A capsule filter stands upright inside a chemical console, close to its back wall. It is changed twice a year, and this bracket carries it in between.

- Datum: the filter's axis, and the underside of its body; y points to the wall, whose face is at y 83.
- The filter's body is 68 across. A neck 20 across leaves its underside, and a tube nut 24 across starts 18 below the datum.
- Above the bracket is a fixed polypropylene cleat, its underside level with the datum, from y 35 to the wall. It has two M6 threads at x ±22, y 62, 12 deep.
- The full filter weighs 11 N; a hand on the nut may add 50 N.
- The bracket must come off toward the front, past the neck.
- Acid drips. 20 a year.

The bracket has to slide off forward while the neck stays put, so it is a fork that opens toward the wall. The slot is 20.4 wide, 0.2 clear of the neck on each side, and its closed end lies in front. The 68 wide plate matches the filter's body and carries it all round the neck except at the open side.

It is routed from 12 mm polypropylene, which stands the drips and ends 6 above the tube nut. It reaches from y −34 to y 79, 4 short of the wall.

Two 6.6 mm holes take M6 screws from below into the cleat. Across them the two prongs leave 34 mm of width. The filter and a hand, 61 N at 62, bend that section with 61 × 62 / 826 = 4.6 MPa for a moment; the filter alone gives under 1 MPa, low enough not to creep.

CAD program (build123d, mm):

```python
"""Filter bracket. A fork that is screwed under its cleat; without it the filter hangs on its tubes alone."""

from build123d import *

CLEAR = {3: 3.4, 4: 4.5, 5: 5.5, 6: 6.6, 8: 8.5}  # clearance holes
WALL = 12
CON_D = 254
CON_IN = CON_D - WALL  # inner face of the back
BLOCK_T = 72
GALLERY_DEPTH = 21
RAIL_T = 20
PLATE_Y = CON_IN - RAIL_T - WALL
BLOCK_Y = PLATE_Y - BLOCK_T
GALLERY_Y = BLOCK_Y + GALLERY_DEPTH
FILTER_D = 68
FILTER_SCREWS = [(-22, 62), (22, 62)]
DOWN = (Align.CENTER, Align.CENTER, Align.MAX)


def drill(face, places, d, depth=WALL):
    with Locations(*[face * Pos(*place) for place in places]):
        Cylinder(d / 2, depth, align=DOWN, mode=Mode.SUBTRACT)


with BuildPart() as part:
    reach = CON_IN - GALLERY_Y - 4
    with BuildSketch():
        with Locations((0, reach)):
            Rectangle(FILTER_D, reach + FILTER_D / 2, align=(Align.CENTER, Align.MAX))
            SlotCenterToCenter(2 * reach, 20.4, rotation=90, mode=Mode.SUBTRACT)
    extrude(amount=-WALL)
    drill(Location(), FILTER_SCREWS, CLEAR[6])

result = part.part
```
